- Middle of a palletizing robot's rear boom, joining the forks at its two ends.
- Datum: the lowest pivot, x along the boom. Pivots at x = 0, 260 and 1,560 mm.
- Fork cheeks: 25.4 thick, 165.1 deep, inner faces 152.4 apart. The lower pair ends at x = 760; the upper pair begins at x = 1,160. They lie on the tube's flanks.
- Between the lower cheeks a link swings about x = 260, reaching 366 mm from that pivot.
- Between the upper cheeks the forearm folds to 40 degrees from the boom, on its buffers; its near edge lies 78 mm off its line at the top pivot, and 108 mm at 300 mm from there.
- Load: 49 kN at the lowest pivot in an emergency stop, square to the boom when it lies level; the other two pivots react.
- Indoors, dusty. 300 a year.

The bending moment peaks at the middle pivot, 49 × 0.26 = 12.7 kN m, and falls to zero at the top one. Where the lower cheeks end and the tube is alone, 7.8 kN m is left.

A rectangular tube in S235, 165.1 deep by 152.4 wide, matches the cheeks exactly and needs only two saw cuts. With a 6.35 mm wall its section modulus is about 185,000 mm³, so the stress is 42 MPa. That is modest beside welds that see millions of cycles.

As drawn, though, the tube can't be bought from stock: 165.1 by 152.4 is not a standard size. Before it is made, its depth must come down to 152.4, which is the stock square tube with the same wall. Its section modulus is about 166,000 mm³, so the stress becomes 47 MPa. The cheeks then stand 6.35 mm past the tube at each edge, and the bulkheads welded into its ends must lose 12.7 mm of depth too.

The tube starts at 660, clear of the link's whole circle. At the top it ends at 1,295, which clears the fully folded forearm by about 4 mm as drawn, and by about 9 mm once the tube is 152.4 deep. That makes 635 mm, with 100 mm of lap on the lower cheeks and 135 on the upper.

CAD program (CadQuery, mm):

```python
"""Rear boom tube."""

import cadquery as cq

RATIO = 6
BOOM = 1300
HEEL = BOOM / (RATIO - 1)
BOOM_WIDE, BOOM_WALL, BOOM_R = 152.4, 6.35, 12.7  # 6, 1/4 and 1/2 inch
REAR_DEEP = 165.1
REAR_TUBE = (660, BOOM + HEEL - 265)


def box_section(wide, deep, wall, r):
    return (
        cq.Sketch()
        .rect(wide, deep)
        .vertices()
        .fillet(r)
        .reset()
        .face(
            cq.Sketch().rect(wide - 2 * wall, deep - 2 * wall).vertices().fillet(r - wall),
            mode="s",
        )
    )


deep = REAR_DEEP
ends = REAR_TUBE

result = (
    cq.Workplane("YZ")
    .workplane(offset=ends[0])
    .placeSketch(box_section(deep, BOOM_WIDE, BOOM_WALL, BOOM_R))
    .extrude(ends[1] - ends[0])
)
```
